Tub of a slide-in drone battery; a lid is welded on top. Datum: centre of the front face at floor level; y astern, z up, mm.

- Contents: twelve cells, 21.6 x 70.6, three across, two high, two rows long, at a pitch of 22.6, starting at y 16.8, with 0.3 of nickel strap ahead of, between and behind the rows. Ahead of them: a 2 mm end plate and a protection board.
- Rear: foam, 1.4 when squeezed, between cells and wall.
- Socket: flange 40 x 14 x 2.5, screwed on from outside at z 14.3; screws ±16 across; body 22 x 11.
- The aircraft's opening is 71.2 x 48.6. A tooth on its tray, 2 wide and 2.5 high, stands 11.3 off centre at y 125–131 and must admit the pack only one way up.
- Cells must be cooled, and gas from a failed one let out.
- Flame-retardant. 2,000 a year.

Cells fill nearly all the opening, so the walls must be thin: 1.3 in PC-ABS V0, which is flame-retardant and can be welded to its lid by ultrasound. The tub is 70 wide at mid-height and, with its draft, leaves 0.18 beside the lower outer cells and 0.42 beside the upper ones.

The lid's face on the rim is flat, and ultrasound would not melt it evenly onto a rim that is flat too. So a pointed ridge runs all round the rim, 0.4 high and 0.5 wide at its foot, and melts into the joint. Spread over the rim, it lifts the lid by less than 0.1.

It is moulded from a sprue in the floor, with 0.6° of draft; more would cost width at the bottom. Slides form the socket's seat and the rear vents.

The socket's flange sits in a recess 2.5 deep, flush with the front. Ribs behind it give its screws depth, and two more stop the end plate.

A groove 3 x 3 runs under the floor from the front edge to y 134. It passes the tray's tooth with 0.5 to spare; turned over, the pack has no groove there.

Five slots in the floor and ten in the rear wall line up with the channels between the cells, for cooling air and for gas.

The model, in CadQuery:

```python
"""Battery case, in the aircraft's coordinates: the brief's datum lies at (0, -62, 38.7)."""

import math
import cadquery as cq

DEEP_DRAFT = 0.6
CELL_D = 21.6
CELL_L = 70.6
CELL_PITCH = 22.6
STRAP_T = 0.3
PACK_Z, PACK_WALL, PACK_R, CELL_PLAY, END_PLATE_T, END_PLATE_H = 62.4, 1.3, 2.5, 0.3, 2, 32.6  # case and tray widen upwards by their draft; their sizes hold at PACK_Z
PACK_HALF, PACK_H = CELL_PITCH + CELL_D / 2 + CELL_PLAY + PACK_WALL, CELL_PITCH + CELL_D + 2 * (CELL_PLAY + PACK_WALL)
PACK_FRONT, CELLS_Y, PACK_BACK = -62, -45.2, 99.3
PACK_FLOOR, PACK_RIM = PACK_Z - PACK_H / 2, PACK_Z + PACK_H / 2 - PACK_WALL
RIDGE_H, RIDGE_W, RIDGE_TIP = 0.4, 0.5, 0.05  # height, and widths at foot and tip
PACK_VENTS, PACK_VENT_PITCH, PACK_VENT = 5, 27, (21, 4)
KEY_X = CELL_PITCH / 2
KEY_W = 3
KEY_H = 3
PLUG_Z = 53
PLUG_SCREW_X = 16
PLUG_FLANGE = (20, 7)
SOCKET_FLANGE_T = 2.5
TRAY_BACK = 70


def pad(xs, ys, zs):
    """A block between three pairs of faces."""
    low, size = [min(v) for v in (xs, ys, zs)], [abs(b - a) for a, b in (xs, ys, zs)]
    return cq.Workplane("XY").box(*size, centered=False).translate(tuple(low))


def tapered(xs, ys, zs):
    """A prism that narrows by the draft from its first end to its second."""
    width, depth, height = [abs(b - a) for a, b in (xs, ys, zs)]
    lean = height * DEEP_SLOPE
    return (
        cq.Workplane("XY", origin=(sum(xs) / 2, sum(ys) / 2, zs[0]))
        .rect(width, depth)
        .workplane(offset=height)
        .rect(width - 2 * lean, depth - 2 * lean)
        .loft(ruled=True)
    )


def span(half, middle=0):
    return middle - half, middle + half


DEEP_SLOPE = math.tan(math.radians(DEEP_DRAFT))


def flare(z):
    """How far the walls of case and tray stand out at the height z."""
    return (z - PACK_Z) * DEEP_SLOPE


def pack_plan(inset=0):
    """At the case's rim."""
    inset -= flare(PACK_RIM)
    return (
        cq.Workplane("XY", origin=(0, (PACK_FRONT + PACK_BACK) / 2, PACK_RIM))
        .rect(2 * (PACK_HALF - PACK_R), PACK_BACK - PACK_FRONT - 2 * PACK_R)
        .offset2D(PACK_R - inset, "arc")
    )


def pack_vents(z, x):
    """A row of slots for cooling air and for a cell's gas."""
    return (
        cq.Workplane("XY", origin=(x, CELLS_Y + CELL_L - 4, z))
        .rarray(1, PACK_VENT_PITCH, 1, PACK_VENTS)
        .slot2D(*PACK_VENT, 90)
        .extrude(PACK_WALL)
    )


def pack_room():
    stop = CELLS_Y - STRAP_T - END_PLATE_T
    room = pack_plan(PACK_WALL).extrude(PACK_FLOOR + PACK_WALL - PACK_RIM, taper=DEEP_DRAFT)
    room = room.cut(pad(span(KEY_W / 2 + PACK_WALL, KEY_X), (PACK_FRONT, TRAY_BACK + 2 + PACK_WALL), (PACK_FLOOR, PACK_FLOOR + KEY_H + PACK_WALL)))
    ribs = [(span(flange_x + 1.8), (PACK_FRONT, seat + 1.6), PLUG_Z + flange_z + 1.6)]  # behind the socket's flange
    for side in (1, -1):  # for its screws, and for the end plate to stop on
        ribs += [
            (span(2.2, side * PLUG_SCREW_X), (seat, PACK_FRONT + 11.2), PLUG_Z + 2.2),
            ((side * 29, side * PACK_HALF), (stop - 1.6, stop + 0.1), PACK_Z + END_PLATE_H / 2),
        ]
    for xs, ys, top in ribs:
        room = room.cut(tapered(xs, ys, (PACK_FLOOR, top)))
    return room


def weld_ridge():
    """All round the rim, in the middle of the wall; it melts as the lid is welded on."""
    flanks = []
    for side in (-1, 1):  # its outer flank, then its inner one
        foot, tip = [pack_plan((PACK_WALL + side * width) / 2).val() for width in (RIDGE_W, RIDGE_TIP)]
        flanks.append(cq.Solid.makeLoft([foot, tip.translate(cq.Vector(0, 0, RIDGE_H))], True))
    outer, inner = flanks
    return cq.Workplane(obj=outer).cut(cq.Workplane(obj=inner))


(flange_x, flange_z), seat = PLUG_FLANGE, PACK_FRONT + SOCKET_FLANGE_T

case = (
    pack_plan()
    .extrude(PACK_FLOOR - PACK_RIM, taper=DEEP_DRAFT)
    .cut(pack_room())
    .union(weld_ridge())
    .cut(pad(span(flange_x + 0.3), (PACK_FRONT - 1, seat), (PACK_FLOOR, PLUG_Z + flange_z + 0.3)))
    .cut(pad(span(11.3), (seat, seat + 2), span(5.8, PLUG_Z)))
)

screw_holes = (
    cq.Workplane("XZ", origin=(0, seat, PLUG_Z))
    .pushPoints([(x, 0) for x in span(PLUG_SCREW_X)])
    .circle(1.7 / 2)
    .extrude(-(PACK_FRONT + 10 - seat))
)
case = case.cut(screw_holes)

case = case.cut(pad(span(KEY_W / 2, KEY_X), (PACK_FRONT, TRAY_BACK + 2), (PACK_FLOOR, PACK_FLOOR + KEY_H)))
case = case.cut(pack_vents(PACK_FLOOR, -CELL_PITCH / 2))

back_vents = (  # the air leaves behind the channels between the cells
    cq.Workplane("XZ", origin=(0, PACK_BACK + 1, PACK_Z))
    .rarray(CELL_PITCH, 5.5, 2, 5)
    .slot2D(9, 3)
    .extrude(PACK_WALL + 2)
)
case = case.cut(back_vents)

result = case
```
